A drone's slide-on battery needs its upper housing. Origin: floor under the rotors' middle; y ahead, z up; mm.
- It sits on a deck at z 22, 34.2 wide, with 9 mm corner radii at the tail, y -36. A nose cover starts at y 28.7, roof at z 33.8; the two should look like one back. At the cover's foot a cove reaches back to y 27.4 on the deck and up to z 24.5.
- Floor plate: z 22 to 23.2, 31.9 wide, y -34.8 to 27.25, joined to it for good.
- Cell on the plate: 30.5 x 42 x 8, middle at y 0.8, with 0.65 leads running back over it.
- Charge board: top at z 24.7, to be kept down at (±11.1, -30.5).
- Rear panel, 21.4 wide at the plate, top at z 29.7, to be held without fixings of its own. It stands on a sill of the plate, equally wide and out to y -35.6, and has a flange inside the case's wall, back at y -32.9.
- Connector in front: 16.4 wide, z 23.2 to 28.2.
- Fingers pull the battery back with up to 15 N.
- 100,000 a year.

The case is injection moulded in ABS, parted on its rim and, across the front, at the top of the rounded lower edge (z 24.6), because ABS welds ultrasonically and a weld takes only 0.5 mm on each side of the cell.

Most walls are 1.1 mm, but the sides are 1.6 mm. Their lower edge is stepped: 1.1 mm of it wraps the floor plate and the remaining 0.5 mm sits on top of it, where the weld runs. The cell still has about 0.1 mm or more on each side. The crowned roof leaves 1.4 to 1.7 mm above the cell for the leads.

Two posts from the roof end 0.2 mm above the charge board and keep it on its seat. Two more stand behind the rear opening and back the panel.

For the pull there is a scoop 0.5 mm deep in each side and a nail notch, about 18 mm wide and 0.9 mm deep, at the roof's front edge. The front wall has a slot for the connector, and its lower edge is rounded to 2.5 mm.

The part in build123d (millimetres):

```python
"""Battery case."""

import functools
import math
from build123d import *

BODY_W, BODY_L, BODY_R, BODY_Y = 34.4, 87, 9, 7.5
SEAM = 17.5
DECK = 22
TOP = 34
CROWN = 0.8
TOP_R = 3
WALL = 1.1
DRAFT = 1
SIDE, FRONT, REAR = BODY_W / 2, BODY_Y + BODY_L / 2, BODY_Y - BODY_L / 2
SPLIT, GAP, HEEL_R = 28.6, 0.1, 2.5     # joint of nose and battery; the battery's rounded heel
PCB_T = 0.8
RIB = 1.2
BASE_TOP = DECK + RIB
SIDE_WALL = 1.6
NOTCH_W, NOTCH_L, NOTCH_DEPTH = 19, 3, 0.9
SCOOP_Y, SCOOP_L, SCOOP_DEPTH, SCOOP_Z = 1, 20, 0.5, (22.8, 25.4)
PRY_Y, PRY_SIZE = -30.8, (2.6, 0.7)
PANEL_W, PANEL_TOP, PANEL_Y, PANEL_T = 21, 29.7, REAR + 0.4, 1.2
CHARGER_POSTS = [(-11.1, -30.5), (11.1, -30.5)]
CHARGER_Z = BASE_TOP + 0.7      # room for soldered legs under the charge board
PLUG_W = 16.4
PLUG_TOP = BASE_TOP + 5
ON_BASE = (Align.CENTER, Align.CENTER, Align.MIN)
CUT = Mode.SUBTRACT


def tan(degrees):
    return math.tan(math.radians(degrees))


def block(x, y, z0, z1, width, length, mode=Mode.ADD):
    """A box about (x, y), from z0 to z1."""
    with Locations((x, y, z0)):
        Box(width, length, z1 - z0, align=ON_BASE, mode=mode)


def posts(spots, z0, z1, r0, r1=None, mode=Mode.ADD):
    """Round posts or holes from z0 to z1; with r1 they taper."""
    with Locations(*[(x, y, z0) for x, y in spots]):
        if r1 is None:
            Cylinder(r0, z1 - z0, align=ON_BASE, mode=mode)
        else:
            Cone(r0, r1, z1 - z0, align=ON_BASE, mode=mode)


def body_plan(inset, z):
    with BuildSketch(Plane.XY.offset(z)) as s:
        with Locations((0, BODY_Y)):
            RectangleRounded(BODY_W - 2 * inset, BODY_L - 2 * inset, BODY_R - inset)
    return s.sketch


def drafted_body(inset, z0, z1):
    with BuildPart() as p:
        extrude(body_plan(inset + (z0 - SEAM) * tan(DRAFT), z0), z1 - z0, taper=DRAFT)
    return p.part


@functools.cache
def back(inset=0):
    """The crowned back that nose and battery are cut from; with an inset, the room in it."""
    with BuildPart() as p:
        add(drafted_body(inset, DECK - 1, TOP + 1))
        with BuildSketch(Plane.YZ):
            with BuildLine():
                ends = [(y, TOP - CROWN - inset) for y in (REAR - 1, FRONT + 1)]
                ThreePointArc(ends[0], (BODY_Y, TOP - inset), ends[1])
                Polyline(ends[1], (FRONT + 1, TOP + 2), (REAR - 1, TOP + 2), ends[0])
            make_face()
        extrude(amount=BODY_W, both=True, mode=CUT)
        fillet(p.faces().sort_by(Axis.Z)[-1].edges(), TOP_R - inset)
    return p.part


@functools.cache
def battery_room(more=0):
    """What lies behind the joint and above the deck, with the rounded heel."""
    with BuildPart() as p:
        with BuildSketch(Plane.YZ) as s:
            Polygon((-80, DECK + GAP - more), (SPLIT - GAP + more, DECK + GAP - more), (SPLIT - GAP + more - 0.4, DECK + 40), (-80, DECK + 40), align=None)
            fillet(s.vertices().group_by(Axis.Y)[0].sort_by(Axis.X)[-1], HEEL_R + more)
        extrude(amount=60, both=True)
    return p.part


def wall_limit(y, way):
    """All that lies on the side `way` of a drafted cross wall's face, which stands at y on the deck."""
    with BuildPart() as p:
        with BuildSketch(Plane.YZ):
            with BuildLine():
                Polyline((y - way * 0.02, DECK - 2), (y + way * 0.16, TOP + 4), (y + way * 100, TOP + 4), (y + way * 100, DECK - 2), close=True)
            make_face()
        extrude(amount=30, both=True)
    return p.part


def plug_notch(way):
    """The slot in a cross wall that a half of the battery connector looks through."""
    with BuildSketch(Plane.XZ.offset(-SPLIT - way * (WALL + 0.4))) as s:
        with Locations((0, PLUG_TOP + 0.2)):
            Trapezoid(PLUG_W + 1.2, 8, 87, align=(Align.CENTER, Align.MAX))
    with BuildPart() as p:
        extrude(s.sketch, 4, dir=(0, -way, 0))
    return p.part


def scoops(more):
    """The finger scoops in the battery's sides."""
    depth = SCOOP_DEPTH + 0.2
    radius = (SCOOP_L ** 2 / 4 + depth ** 2) / (2 * depth)
    with BuildPart() as p:
        centres = [(side * (SIDE - depth - more + radius), SCOOP_Y) for side in (-1, 1)]
        posts(centres, SCOOP_Z[0], SCOOP_Z[1], radius - depth, radius)
        posts(centres, SCOOP_Z[1], TOP + 1, radius, radius + 0.15)
    return p.part


def nail_notch(more):
    with BuildPart() as p:
        with BuildSketch(Plane.XY.offset(TOP - 0.2 - NOTCH_DEPTH - more)):
            with Locations((0, SPLIT + 2.8)):
                RectangleRounded(NOTCH_W - 0.8 + 2 * more, 2 * (NOTCH_L + 2.3 + more), 4.6)
        extrude(amount=NOTCH_DEPTH + 0.5 + more, taper=-25)
    return p.part


def side_face(inset, z):
    """x of a drafted face that lies so far inside the body's side."""
    return SIDE - inset - (z - SEAM) * tan(DRAFT)


def side_walls(thickness):
    with BuildPart() as p:
        with BuildSketch(Plane.XZ):
            Polygon((SIDE, DECK - 2), (SIDE, TOP), (side_face(thickness, TOP), TOP), (side_face(thickness, DECK - 2), DECK - 2), align=None)
            mirror(about=Plane.YZ)
        extrude(amount=BODY_L, both=True)
    return p.part


@functools.cache
def case_room(inset):
    with BuildPart() as p:
        add(back(inset) & wall_limit(SPLIT - GAP - inset, -1))
        add(side_walls(inset * SIDE_WALL / WALL), mode=CUT)
        add(scoops(inset), mode=CUT)
        add(nail_notch(inset * 0.9), mode=CUT)
    return p.part


def panel_outline(play):
    with BuildSketch(Plane.XZ.offset(-PANEL_Y - PANEL_T)) as s:
        with Locations((0, PANEL_TOP + play)):
            Trapezoid(PANEL_W + 0.5 + 3 * play, PANEL_TOP - DECK - GAP + 10 * play, 87, align=(Align.CENTER, Align.MAX))      # leaning sides
    return s.sketch


def pry_slots():
    with BuildPart() as p:
        with BuildSketch(Plane.YZ):
            with Locations((PRY_Y, DECK + GAP + PRY_SIZE[1])):
                Trapezoid(PRY_SIZE[0] + 0.2, 2, 86, align=(Align.CENTER, Align.MAX))
        extrude(amount=SIDE + 1, both=True)
    return p.part


@functools.cache
def make_battery_case():
    with BuildPart() as p:
        add(back() & battery_room())
        add(scoops(0), mode=CUT)
        add(nail_notch(0), mode=CUT)
        add(case_room(WALL), mode=CUT)
        add(plug_notch(-1), mode=CUT)
        extrude(panel_outline(0.05), 2, both=True, mode=CUT)
        add(pry_slots(), mode=CUT)
        add(base_plate(0), mode=CUT)
        # Posts that hold the charge board down and back the panel
        posts(CHARGER_POSTS, CHARGER_Z + PCB_T + 0.2, TOP - 1.1, 1.1, 1.2)
        posts([(side * 5, FLANGE_BACK + 0.8) for side in (-1, 1)], PANEL_TOP - 0.6, TOP - 1.4, 0.7, 0.75)
    return p.part


def base_plate(play):
    """The battery's floor; without play, the step in the case that takes it."""
    with BuildPart() as p:
        add(drafted_body(WALL + play, DECK, BASE_TOP))
        block(0, SPLIT + 30 - GAP - WALL - 0.1 - play, DECK, BASE_TOP, 2 * BODY_W, 60, CUT)
    return p.part


FLANGE_BACK = PANEL_Y + 2 * PANEL_T + 0.3

result = make_battery_case()
```
